A robot tool's flat 12 mm plate needs a spacer that centres it on the wrist flange and carries about 60 N·m. On the common axis, the 125 mm flange offers a 63 mm recess at least 6 mm deep, six M8 threads on a 100 mm circle and an 8 mm dowel hole on that circle, midway between two threads. The plate has matching holes and a 16 mm recess, 3.2 mm deep, with a central M5 screw whose tip stands 9.4 mm beyond the plate's back. M8 × 35 screws with 1.6 mm washers clamp plate, spacer and flange, and the dowel is 24 mm long. Two spacers are made a year, for use in coolant mist.

Everything that centres is round and on one axis, so the piece is turned from aluminium 6061-T6 and then drilled. The rim is 125 mm, like the flange, which supports the plate over the whole flange face.

The bolts set the thickness. At 12 mm, 35 − 1.6 − 12 − 12 = 9.4 mm of M8 thread enters the flange, more than one diameter.

A 62.97 mm spigot, 5 mm high, enters the flange, and a 15.97 mm pilot, 3 mm high, enters the plate. Both stop short of the recess floors, so the flat faces carry the load. Their edges have 0.5 mm chamfers.

The dowel hole is 0.02 mm under size, so the dowel is pressed in here and stands 6 mm out on each side. The M5 thread starts in the pilot and is blind; its screw keeps the spacer on the plate when the tool is off the robot.

The part in OpenSCAD (millimetres):

```openscad
// Wrist adapter. Spacer between plate and robot, z toward the robot

$fn = 96;

eps = 0.01;

M5_PITCH = 0.8;
M5_CORE = 4.2;
M8_CLEAR = 9;
LEAD = 0.3;  // lead-in chamfer of seats
PRESS = 0.02;  // a dowel's fast hole is so much smaller
FLANGE_PCD = 100;
FLANGE_SPIGOT = 63;
FLANGE_DOWEL = 8;
ADAPTER_D = 125;
ADAPTER_T = 12;
SPIGOT_H = 5;
PILOT_D = 16;
PILOT_H = 3;
SPIGOT_PLAY = 0.03;
EDGE = 0.5;  // chamfer of the outer edges

module body() {
    pilot = (PILOT_D - SPIGOT_PLAY) / 2;
    spigot = (FLANGE_SPIGOT - SPIGOT_PLAY) / 2;
    rim = ADAPTER_D / 2;
    top = ADAPTER_T + SPIGOT_H;

    rotate_extrude($fn = 288)
        polygon([
            [0, -PILOT_H],
            [pilot - EDGE, -PILOT_H], [pilot, -PILOT_H + EDGE],
            [pilot, 0],
            [rim - EDGE, 0], [rim, EDGE],
            [rim, ADAPTER_T - EDGE], [rim - EDGE, ADAPTER_T],
            [spigot, ADAPTER_T],
            [spigot, top - EDGE], [spigot - EDGE, top],
            [0, top]
        ]);
}

// Through hole in the flange, with an optional lead-in at the bottom
module hole(d, lead = 0) {
    translate([0, 0, -eps])
        cylinder(h = ADAPTER_T + 2 * eps, d = d);
    if (lead > 0)
        translate([0, 0, -eps])
            cylinder(h = lead + eps, r1 = d / 2 + lead + eps, r2 = d / 2);
}

// Blind tapped hole going up from z = 0, ending in the drill's cone
module tapped(d, core, pitch, depth) {
    drilled = depth + 2.5 * pitch;
    rotate_extrude()
        polygon([
            [0, -eps], [d / 2, -eps],
            [d / 2, depth], [core / 2, depth],
            [core / 2, drilled],
            [0, drilled + core / 2 / tan(59)]
        ]);
}

difference() {
    body();

    for (k = [0:5])
        rotate([0, 0, 60 * k])
            translate([FLANGE_PCD / 2, 0, 0])
                hole(M8_CLEAR);

    translate([0, -FLANGE_PCD / 2, 0])
        hole(FLANGE_DOWEL - PRESS, lead = LEAD);

    translate([0, 0, -PILOT_H])
        tapped(5, M5_CORE, M5_PITCH, 14);
}
```
